Torque has to get from a conveyor's drive shaft into the roller's tube, and the belt has to stay between the roller's ends. Design the hub that does both; there is one at each end.

Distances are from the roller's middle. The shaft has a 22 k6 seat from a shoulder at 106.5 mm to 128 mm, with a key 6 mm wide and 16 mm long that stands 2.5 mm out. A support washer in front of the bearing starts at 128.5 mm and holds the hub against the shoulder.

A fixed bearing housing, 78 mm in diameter, reaches into the roller from outside as far as 130.5 mm. The frame begins at 147.5 mm.

The tube is 94 mm in diameter outside, bored to 89 mm from 122.5 mm to its end at 142.9 mm. It wears and gets replaced. The belt is 283 mm wide and 4.4 mm thick.

The gearbox can give 36 N m. Oil and heat up to 155 °C. Plan for 200 a year.

The fixed bearing housing reaches inside the roller, so the hub is a cup round it. The 82 mm bore clears the housing by 2 mm all round, and a 5 mm web joins the cup to a boss of 38 mm diameter.

The boss is 22 mm long and fills the space between shoulder and support washer, which hold it endwise. Its bore is 22 H7 with a broached keyway. If one hub took all the torque, the key would press with 36,000 / 11 = 3,270 N on about 25 mm², or 131 MPa. C45 bears that with margin.

Outside, an 89.08 mm seat is knurled and pressed into the tube's 89 mm bore, so a worn tube can be pressed off. Bore and seat are turned in one chucking, which keeps the roller running true.

The rim is 104 mm in diameter and 2 mm thick. It stands 5 mm above the tube, 0.6 mm more than the belt's thickness, and leaves the belt 1.5 mm at each edge. Zinc covers the hub except on its seats.

The model, in build123d:

```python
"""Drive hub."""

from functools import cache
from build123d import *

LEAD_IN = 1  # chamfer of what is pushed into a seat
INNER = 148
ROLLER_L = 290
RIM_D = 104
HUB_D = 89
HUB_RIM = 2
HUB_GRIP = 0.08
BOSS_BORE = 22
BOSS_D = 38
BOSS_L = 22
WEB_T = 5
CUP_D = 82
SUPPORT_WASHER = (20, 28, 2)  # DIN 988, between drive hub and bearing
BEARING_W = 14
SHOULDER_T = 3
RIB_PROUD = 0.5
SEAT_CHAMFER = 0.5
HOLDER_X = INNER - RIB_PROUD
DRIVE_BEARING_X = HOLDER_X - SHOULDER_T - BEARING_W
CUP_FLOOR = DRIVE_BEARING_X - SUPPORT_WASHER[2]
DRIVE_HUB_X = CUP_FLOOR - BOSS_L
DRIVE_HUB_L = ROLLER_L / 2 - DRIVE_HUB_X
KEY_W = 6
HUB_KEY_DEPTH = 2.8
CUT = Mode.SUBTRACT


def area(x0, x1, y0, y1, radius=0):
    """A rectangle between two pairs of coordinates."""
    with BuildSketch() as sketch:
        with Locations(((x0 + x1) / 2, (y0 + y1) / 2)):
            if radius:
                RectangleRounded(x1 - x0, y1 - y0, radius)
            else:
                Rectangle(x1 - x0, y1 - y0)
    return sketch.sketch


def turned(*outline):
    """A body of revolution about z, from the (radius, z) corners of its half section."""
    with BuildPart() as body:
        with BuildSketch(Plane.XZ):
            Polygon(*outline, align=None)
        revolve(axis=Axis.Z)
    return body.part


def hub_outside(start, end):
    """The corners of a hub's press seat with its lead-in, and of the rim that guides the belt's edge."""
    r, rim, under = (HUB_D + HUB_GRIP) / 2, RIM_D / 2, end - HUB_RIM
    return [(r - 0.5, start), (r, start + 2), (r, under), (rim - SEAT_CHAMFER, under), (rim, under + SEAT_CHAMFER), (rim, end - SEAT_CHAMFER), (rim - SEAT_CHAMFER, end)]


@cache
def make_drive_hub():
    """A cup round the bearing housing, open toward +z, knurled and pressed into the tube; keyed hub 22 H7, with the keyway toward +x. z = 0 is the boss's inner end, 106.5 from the roller's middle"""
    bore, boss, cup, web = BOSS_BORE / 2, BOSS_D / 2, CUP_D / 2, BOSS_L - WEB_T
    with BuildPart() as hub:
        add(turned((bore, SEAT_CHAMFER), (bore + SEAT_CHAMFER, 0), (boss - LEAD_IN, 0), (boss, LEAD_IN), (boss, web), *hub_outside(web, DRIVE_HUB_L),
                   (cup + SEAT_CHAMFER, DRIVE_HUB_L), (cup, DRIVE_HUB_L - SEAT_CHAMFER), (cup, BOSS_L), (bore + SEAT_CHAMFER, BOSS_L), (bore, BOSS_L - SEAT_CHAMFER)))
        extrude(area(0, bore + HUB_KEY_DEPTH, -KEY_W / 2, KEY_W / 2), amount=BOSS_L, mode=CUT)
    return hub.part


result = make_drive_hub()
```
